In a play-free lead-screw nut, this part lies on the load-carrying lower half, 20 mm across, and a floating upper half has to hover 0.3 mm above it. A wave spring for a 10 mm bore stands on the lower half and pushes the upper one up with 35 N at a height of 4.5 mm. Three M2 screws on a 14 mm circle come up through the lower half, hold it to its seat, and go on into the upper half as guides; together they pull down on this part with up to 930 N. The nut does not turn, but must fit a 21 mm bore; 60 a year.

The spring's height fixes the thickness: 4.5 less the 0.3 mm gap is 4.2 mm. A 10 mm bore houses the spring and keeps it centred. The outside follows the nut at 20 mm.

The three screws need an anchor here, yet must run on upward, so the ring is tapped M2 right through. Each thread holds 310 N. On half the thread's cylinder, π × 2 × 4.2 / 2 = 13 mm², that is a shear of 24 MPa, which brass C360 bears well.

Brass also turns and taps cleanly in such small threads. The ring is bored and parted from bar, faced to thickness in soft jaws, then drilled in a jig. The 0.3 mm chamfers on rim and bore leave no burr there to tilt the lower half or catch the spring. The threads are drawn without chamfers, and drilling and tapping raise burrs on the finished faces, so both ends of each thread are lightly countersunk, to 2.2 mm across.

The model, in build123d:

```python
"""Nut spacer. It houses the spring and takes the three screws."""

import math
from typing import NamedTuple
from build123d import *

DOWN = (0, 0, -1)
PITCH = {2: 0.4, 2.5: 0.45, 3: 0.5, 4: 0.7}
SLOT_PLAY = 0.5  # the second dowel of a pair stands in a slot, which takes the error of their pitch
LEAD_IN = 0.3
NUT_D = 20
NUT_SPACER_H = 4.2
NUT_SPRING_OD = 10
NUT_SCREW_R = 7


class Holes(NamedTuple):
    """A pattern of like holes: their mouths, the way they are drilled, and their sizes."""
    name: str
    mouths: list
    way: tuple
    d: float
    depth: float
    through: bool = False
    thread: float = 0
    thread_depth: float = 0
    reamed: bool = False
    bore_d: float = 0
    bore_depth: float = 0
    sink_d: float = 0
    slotted: bool = False  # the second hole of a pair is lengthened toward the first


def local(origin, *points):
    return [tuple(round(v - o, 3) for v, o in zip(point, origin)) for point in points]


def table(origin, *patterns):
    """The hole table of a piece, moved to its own origin."""
    return {h.name: h._replace(mouths=local(origin, *h.mouths)) for h in patterns}


def tapped(name, mouths, way, m, depth, through=False):
    core_depth = depth if through else round(depth + 1.5 * PITCH[m] + 0.1, 1)
    return Holes(name, mouths, way, m - PITCH[m], core_depth, through, m, depth)


def on_circle(r, angles, z):
    return [(r * math.cos(math.radians(a)), r * math.sin(math.radians(a)), z) for a in angles]


def facing(point, way):
    """The place at a point whose -z runs the given way."""
    return Plane(origin=point, z_dir=-Vector(way)).location


def drill(holes):
    """Cuts a hole table into the part that is being built."""
    top = (Align.CENTER, Align.CENTER, Align.MAX)
    for h in holes.values():
        with Locations(*[facing(mouth, h.way) for mouth in h.mouths]):
            for d, depth in ((h.d, h.depth), (h.thread, h.thread_depth), (h.bore_d, h.bore_depth)):
                if d:
                    Cylinder(d / 2, depth, align=top, mode=Mode.SUBTRACT)
            if h.sink_d:
                Cone(h.d / 2, h.sink_d / 2, (h.sink_d - h.d) / 2, align=top, mode=Mode.SUBTRACT)
        if h.slotted:
            first, second = map(Vector, h.mouths)
            with BuildSketch(Plane(origin=second, x_dir=second - first, z_dir=h.way)) as slot:
                SlotCenterToCenter(2 * SLOT_PLAY, h.d)
            extrude(slot.sketch, amount=h.depth, mode=Mode.SUBTRACT)


def disc(d, z0, z1, mode=Mode.ADD):
    with Locations((0, 0, (z0 + z1) / 2)):
        Cylinder(d / 2, abs(z1 - z0), mode=mode)


NUT_ANGLES = (0, 120, 240)
ORIGIN = (0, 0, 0)
NUT_SPACER_HOLES = table(ORIGIN, tapped("screws", on_circle(NUT_SCREW_R, NUT_ANGLES, NUT_SPACER_H), DOWN, 2, NUT_SPACER_H, True))

with BuildPart() as spacer:
    disc(NUT_D, 0, NUT_SPACER_H)
    disc(NUT_SPRING_OD, 0, NUT_SPACER_H, Mode.SUBTRACT)
    chamfer(spacer.edges().filter_by(GeomType.CIRCLE), LEAD_IN)
    drill(NUT_SPACER_HOLES)

result = spacer.part
```
